The screen unit of a reception robot needs a back that protects its electronics.

Datum: the front frame's rear rim (depth 0), middle of its lower edge; z up.

- Rim: 362 x 657 mm, corner radii 50 mm below and 58 mm above.
- The frame has six bosses for 3.9 mm screws at depth 0: x = ±166, z = 110, 330 and 550.
- Boards inside reach a depth of 16.7 mm. They and the panel give off 22 W, with the boards centred at z = 160 and 510.
- Two mounting arms enter from behind within x = ±60, z = 248 to 402. A hand must reach sockets at z = 198.
- A column cover, about 170 mm wide, begins at depth 20.2. Its two tabs, 1.6 x 16 mm, enter at x = ±79.8, z = 560.
- A visitor may push the back with 50 N.
- 800 a year.

Depth is tight: boards up to 16.7 mm, and the next cover at 20.2 mm. A back 20 mm deep with a 2.5 mm wall puts the inner face at 17.5 mm, which clears both. PC-ABS, injection moulded, is tough at that wall and stands the warmth.

One opening, 136 x 250 mm from z = 176 to 426, passes the arms and a hand. It is narrower than the column cover, which hides it.

Vents must lie outside that cover. Four groups of eight slots, each 42 x 4 mm, sit at x = ±122 beside the boards and give about 5,300 mm² for the 22 W.

Six wells sink the screw heads to 3 mm floors that seat on the frame's bosses, so a push at a well goes straight into the frame. Two narrow slots take the column cover's tabs. The sides lean in by 5 degrees, and the rear edge has a 14 mm radius. A shallow notch in each long rim lets a blade pry the cover off.

Between the wells, a back without ribs would fail the 50 N push: beside the column cover, at x = 95 and z = 165, it would bend even a plain 2.5 mm disc, 330 mm across and clamped all round (E = 2,300 MPa), by about 2 mm at its middle, where the lower board is only 0.8 mm away, and the opening and vents make the back weaker still. So the inner face has ribs, 1.6 mm thick at the root, that reach to depth 1.4 mm, 0.3 mm short of the metal sheet that carries the boards: 20 mm long ones, with gaps for the air, at x = ±76.5, z = 120, 160, 200, 290, 380, 470, 500 and 530, and one 100 mm long across the middle at z = 103. They meet the sheet after 0.3 mm, which leaves 0.5 mm over the lower board. Those at z = 290 and 380 hold the free edges beside the opening. Between the ribs and the sides the back still gives under a hand, but no board lies behind it there. The column cover hides any sink marks over the ribs.

The model, in CadQuery:

```python
"""Head rear cover. y runs back from the screen's front face, so the frame's rear rim, depth 0, is at y = 22."""

import math
import cadquery as cq

SIDES = (-1, 1)
CLEAR = {2: 2.4, 3: 3.4, 4: 4.5, 5: 5.5, 6: 6.6, 8: 9}


def both(*points):
    """The points and their mirror images across the middle plane."""
    return [(s * p[0], *p[1:]) for p in points for s in SIDES]


WALL = 3
DRAFT = 0.6
VENT_PITCH = 10
VENT_W = 42
VENT_H = 4
HEAD_W, HEAD_H, HEAD_CORNERS, HEAD_DEEP, HEAD_WALL, BEZEL_DEEP = 362, 657, (50, 58), 42, 2.5, 22  # corners: lower, upper
COVER_BOSSES, COVER_BOSS_Y = both((166, 110), (166, 330), (166, 550)), BEZEL_DEEP
COVER_OPENING_W, COVER_OPENING_Z = 136, (176, 426)
SPINE_TAB_X = 79.8
SPINE_TAB_Z = 560
SPINE_TAB = (1.6, 16)
HEAD_PC_Z = 160
TOUCH_Z = 510
RIB, RIB_DEPTH = 1.6, 1.4  # thickness at the root, and the depth that the ribs reach: 0.3 short of the sheet that carries the boards
RIB_X, RIB_L, RIB_Z = 76.5, 20, (120, 160, 200, 290, 380, 470, 500, 530)
CROSS_RIB_L, CROSS_RIB_Z = 100, 103
BACK = (0, 1, 0)


def upright(y):
    """The sketch plane across the robot at y: x across, z up; it extrudes forward."""
    return cq.Workplane("XZ", origin=(0, y, 0))


def cone(x, y, z, d, length, draft=DRAFT):
    """A drafted pin, d across at its place and growing towards the back."""
    end = d / 2 + length * math.tan(math.radians(draft))
    return cq.Workplane(obj=cq.Solid.makeCone(d / 2, end, length, cq.Vector(x, y, z), cq.Vector(*BACK)))


def well_bore(x, y, z, d, length):
    """The hollow of a screw well whose floor stands on the place."""
    return cone(x, y + WALL, z, d, length)


def well_wall(x, y, z, d, hole, length):
    """The well as the inside sees it, with the hole for its screw."""
    return cone(x, y, z, d + 4, length).cut(cone(x, y, z, hole, WALL + 1, -DRAFT))


def head_outline(inset=0):
    lower, upper = HEAD_CORNERS
    return (
        cq.Sketch()
        .rect(HEAD_W - 2 * inset, HEAD_H - 2 * inset)
        .vertices("<Y")
        .fillet(lower - inset)
        .reset()
        .vertices(">Y")
        .fillet(upper - inset)
        .reset()
    )


def cover_body(wall=0):
    return (
        upright(BEZEL_DEEP)
        .center(0, HEAD_H / 2)
        .placeSketch(head_outline(wall))
        .extrude(BEZEL_DEEP + wall - HEAD_DEEP, taper=5)
        .faces(">Y")
        .edges()
        .fillet(14 - wall)
    )


def cover_outside():
    body = cover_body()
    for x, z in COVER_BOSSES:
        body = body.cut(well_bore(x, COVER_BOSS_Y, z, 8.5, 25))
    return body


def cover_inside():
    room = cover_body(HEAD_WALL)
    for x, z in COVER_BOSSES:
        room = room.cut(well_wall(x, COVER_BOSS_Y, z, 8.5, CLEAR[4], 25))

    # ribs that bear on the boards' sheet when the back is pushed
    floor = HEAD_DEEP - HEAD_WALL
    rib_height = floor - BEZEL_DEEP - RIB_DEPTH
    ribs = (
        upright(floor)
        .pushPoints(both(*((RIB_X, z) for z in RIB_Z)))
        .rect(RIB, RIB_L)
        .extrude(rib_height, taper=DRAFT)
    )
    cross_rib = upright(floor).center(0, CROSS_RIB_Z).rect(CROSS_RIB_L, RIB).extrude(rib_height, taper=DRAFT)
    room = room.cut(ribs).cut(cross_rib)

    # the mounting arms pass here, and a hand reaches the sockets
    opening = (
        upright(floor)
        .center(0, sum(COVER_OPENING_Z) / 2)
        .placeSketch(
            cq.Sketch().rect(COVER_OPENING_W, COVER_OPENING_Z[1] - COVER_OPENING_Z[0]).vertices().fillet(10).reset()
        )
        .extrude(-HEAD_WALL, taper=1)
    )
    tab_slots = (
        upright(floor)
        .pushPoints(both((SPINE_TAB_X, SPINE_TAB_Z - 0.5)))
        .rect(SPINE_TAB[0] + 0.5, SPINE_TAB[1] + 2)
        .extrude(-HEAD_WALL, taper=1)
    )
    vents = (
        upright(floor)
        .pushPoints(both(*((122, z + (i - 3.5) * VENT_PITCH) for z in (HEAD_PC_Z, TOUCH_Z) for i in range(8))))
        .slot2D(VENT_W, VENT_H)
        .extrude(-HEAD_WALL, taper=1)
    )

    # pry notches, at the middle of the long rims
    notches = (
        cq.Workplane("XY", origin=(0, BEZEL_DEEP, HEAD_H / 2))
        .pushPoints(both((HEAD_W / 2, 0)))
        .box(10, 1.4, 10)
    )
    return room.union(opening).union(tab_slots).union(vents).union(notches)


result = cover_outside().cut(cover_inside())
```
